Close the rear end of an indoor robot near the floor with a white cover that hides the steel end wall and lets radio through, since a puck aerial, 40 mm across and 12 mm thick, sits on that wall 92 mm above the ground. From the wall's outer face and the robot's middle: a bracket face 37.75 mm out takes two M4 screws, 112 mm to each side at height 172.5; a corner bumper, whose face is 40 mm out and 160 to 190 mm high, begins 187 mm from the middle on one side; on the other side hangs a laser scanner, 94 mm across and from 168 mm high upward, its upright axis 236 mm from the middle and 12 mm out; castor wheels, 125 mm tall, sweep circles of 101 mm radius about points 203 mm to each side and 75 mm behind the face. A laser beam passes at height 206, the body above shades the cover from direct ultraviolet, and 100 a year are made without large injection moulds.

Steel would block the aerial, and an injection mould is ruled out, so this is a thermoformed shell. I form 3 mm ABS sheet, which thins to about 2.25 mm, over a raised tool with 3 degrees of draft and rounded edges.

The upper band is 372 mm long and runs from 160 to 190 mm high. It is flush with the bumper, leaves a gap of at least 1 mm to it and 3 mm to the scanner, and stays 16 mm below the laser beam. Two 4.5 mm holes fix it to the bracket.

Below the band, a narrower apron reaches down to 50 mm above the floor. It is 192 mm wide at its foot and widens upward, which keeps it clear of the castors' circles by more than 20 mm. Its outer face stands 24 mm from the wall, so nearly 10 mm of air remains in front of the aerial.

The shell's edge stops 2 mm short of the steel wall.

The part in build123d (millimetres):

```python
"""Rear skirt. +y points rearward out of the robot from its centre, so the steel wall's outer face lies at y = 380; x = 0 is the robot's middle and z = 0 the ground."""

import math
from build123d import *

CLEAR = {3: 3.4, 4: 4.5, 5: 5.5, 6: 6.6, 10: 11, 12: 13}  # clearance holes
BOX_L = 900
BOX_LOW = 225
FLOOR_Z = 50
FRAME_X = 380
BAND_LOW = 160
BAND_TOP = 190
BAND_X = 420
SKIRT_T = 2.25
SKIRT_EDGE = 5.5
DRAFT = 3
COVE_Z = (120, 148)
END_SKIRT = (186, 96, 112, 30, FRAME_X + 2, 404, BAND_X)
SKIRT_SCREW_Z = 172.5
END_SCREWS = (-112, 112)
X, Y, Z = Vector(1, 0, 0), Vector(0, 1, 0), Vector(0, 0, 1)
UP = (Align.CENTER, Align.CENTER, Align.MIN)


def at(point, way=Z, across=None):
    """A place whose z points along way."""
    way = Vector(way)
    return Location(Plane(Vector(point), across or (X if abs(way.X) < 0.5 else Y), way))


def outline(corners):
    """A face through (x, y) corners; a third number rounds that corner."""
    points, cuts, edges = [Vector(c[0], c[1]) for c in corners], [], []
    for k, corner in enumerate(corners):
        p, r = points[k], corner[2] if len(corner) > 2 else 0
        a, b = (points[k - 1] - p).normalized(), (points[(k + 1) % len(points)] - p).normalized()
        half = math.radians(a.get_angle(b)) / 2
        cuts.append((p + a * (r / math.tan(half)), p + (a + b).normalized() * (r / math.sin(half) - r) if r else None, p + b * (r / math.tan(half))))
    for (a, middle, b), following in zip(cuts, cuts[1:] + cuts[:1]):
        if middle is not None:
            edges.append(Edge.make_three_point_arc(a, middle, b))
        if (following[0] - b).length > 1e-6:
            edges.append(Edge.make_line(b, following[0]))
    face = Face(Wire(edges))
    return face if face.normal_at().Z > 0 else -face


def holes(d, points, way=Z, depth=None):
    """Holes through a sheet at these points, or blind ones of this depth along way."""
    with Locations(*[at(p, way) for p in points]):
        Cylinder(d / 2, depth or 30, align=UP if depth else Align.CENTER, mode=Mode.SUBTRACT)


def skirt_body(sizes, wall=0):
    """The solid inside a skirt's outer face, or with wall inside its inner face."""
    half, foot, head, arch, rim, apron, band = sizes
    side = [(foot - wall, FLOOR_Z + wall, 10 - wall), (head - wall, BAND_LOW + wall, arch + wall), (half - wall, BAND_LOW + wall, 8 - wall), (half - wall, BAND_TOP - wall, 8 - wall)]
    lift = wall * math.tan(math.atan2(band - apron, COVE_Z[1] - COVE_Z[0]) / 2)
    with BuildPart() as body:
        with BuildSketch(Plane.XZ.offset(-rim)):
            add(outline(side + [(-x, z, r) for x, z, r in side[::-1]]))
        extrude(amount=rim - band - 10, taper=DRAFT)
        with BuildSketch(Plane.YZ):
            add(outline([(rim - 5, 0), (apron - wall, 0), (apron - wall, COVE_Z[0] + lift, 30 + wall), (band - wall, COVE_Z[1] + lift, 12 - wall), (band - wall, BOX_LOW), (rim - 5, BOX_LOW)]))
        extrude(amount=BOX_L, both=True, mode=Mode.INTERSECT)
        front = [e for f in body.faces() if f.normal_at().Y > 0.5 for e in f.edges()]
        fillet([e for e in front if sum(e.is_same(other) for other in front) == 1], SKIRT_EDGE - wall)
    return body.part


sizes = END_SKIRT
screws = END_SCREWS

with BuildPart() as shell:
    add(skirt_body(sizes))
    add(skirt_body(sizes, SKIRT_T), mode=Mode.SUBTRACT)
    holes(CLEAR[4], [(x, sizes[-1], SKIRT_SCREW_Z) for x in screws], Y)

result = shell.part
```
